Behind the two heads of a ball launcher a mesh stops stray returns. Design the frame that holds it up.

Datum: the machine's middle plane (y = 0) and the floor (z = 0).
- It joins the rear face of a 3 mm steel plate, which is 220 mm wide from z = 684 to 746. On that face, knobs 25 mm across swing out to y = ±92 at z = 732, and screw heads 13 mm across sit at (±95, 690).
- A box under the heads swings through the frame's plane, out to y = ±92 from z = 761 to 897. The heads swing out to about ±178 between z = 975 and 1,020.
- The mesh has sewn sleeves for a 12 mm round bar or tube and must reach 1,300 to 1,400 mm.

People will steer the machine by it; with 25 N at the top the machine tips before anything else happens. One per machine, 1,500 machines a year.

One tube bent into a hoop gives the mesh a smooth edge without joints. It is 12 x 1 mm steel, to suit the sleeves, with six bends on one radius of 25 mm, so one bending tool makes them all.

The feet stand at y = ±101. The tube then fills 95 to 107, between the knobs at 92 and the plate's edge at 110. They start at z = 702, above the screw heads, which end at 696.5, and leave 44 mm of tube on the plate to weld.

From z = 756 the legs flare out to ±182 at 870, then lean gently to ±202 at the top, z = 1,334. At 1,000 mm the tube's inner side stands at about 181 mm, only about 3 mm outside the swing given for the heads.

A push of 25 N at the top bends two legs over the 588 mm above the plate: 25 x 588 / 2 / 88 mm³ = 84 MPa, a quarter of the yield of S355. Powder coating follows the welding.

CAD program (build123d, mm):

```python
"""Back hoop, drawn lying flat: x here is the machine's y, y is the height above the floor, and z = 0 is the middle of the tube."""

import math
from build123d import *

TUBE_D = 12
TUBE_WALL = 1
TUBE_BEND = 25
HOOP_SIDE = [(101, 702), (101, 756, TUBE_BEND), (182, 870, TUBE_BEND), (202, 1334, TUBE_BEND)]


def course(corners, closed=False):
    """Lines through corners (x, y), rounded where a corner is (x, y, radius)."""
    spots, ends, edges = [Vector(*c[:2]) for c in corners], [], []
    for k, corner in enumerate(corners):
        here = spots[k]
        if len(corner) < 3 or not corner[2]:
            ends.append((here, None, here))
            continue
        back, on = (spots[k - 1] - here).normalized(), (spots[(k + 1) % len(spots)] - here).normalized()
        half = math.acos(back.dot(on)) / 2
        reach, middle = corner[2] / math.tan(half), (back + on).normalized() * corner[2] * (1 / math.sin(half) - 1)
        ends.append((here + back * reach, here + middle, here + on * reach))
    for k, (start, middle, end) in enumerate(ends):
        if middle is not None:
            edges.append(Edge.make_three_point_arc(start, middle, end))
        if (closed or k < len(ends) - 1) and (ends[(k + 1) % len(ends)][0] - end).length > 1e-6:
            edges.append(Edge.make_line(end, ends[(k + 1) % len(ends)][0]))
    return edges


def tube(corners, d, wall):
    path = Wire(course(corners))
    section = Plane(path @ 0, z_dir=path % 0) * Face(Wire.make_circle(d / 2), [Wire.make_circle(d / 2 - wall)] if wall else [])
    return Solid.sweep(section, path)


HOOP = [*[(-c[0], *c[1:]) for c in HOOP_SIDE], *HOOP_SIDE[::-1]]

with BuildPart() as hoop:
    add(tube(HOOP, TUBE_D, TUBE_WALL))

result = hoop.part
```
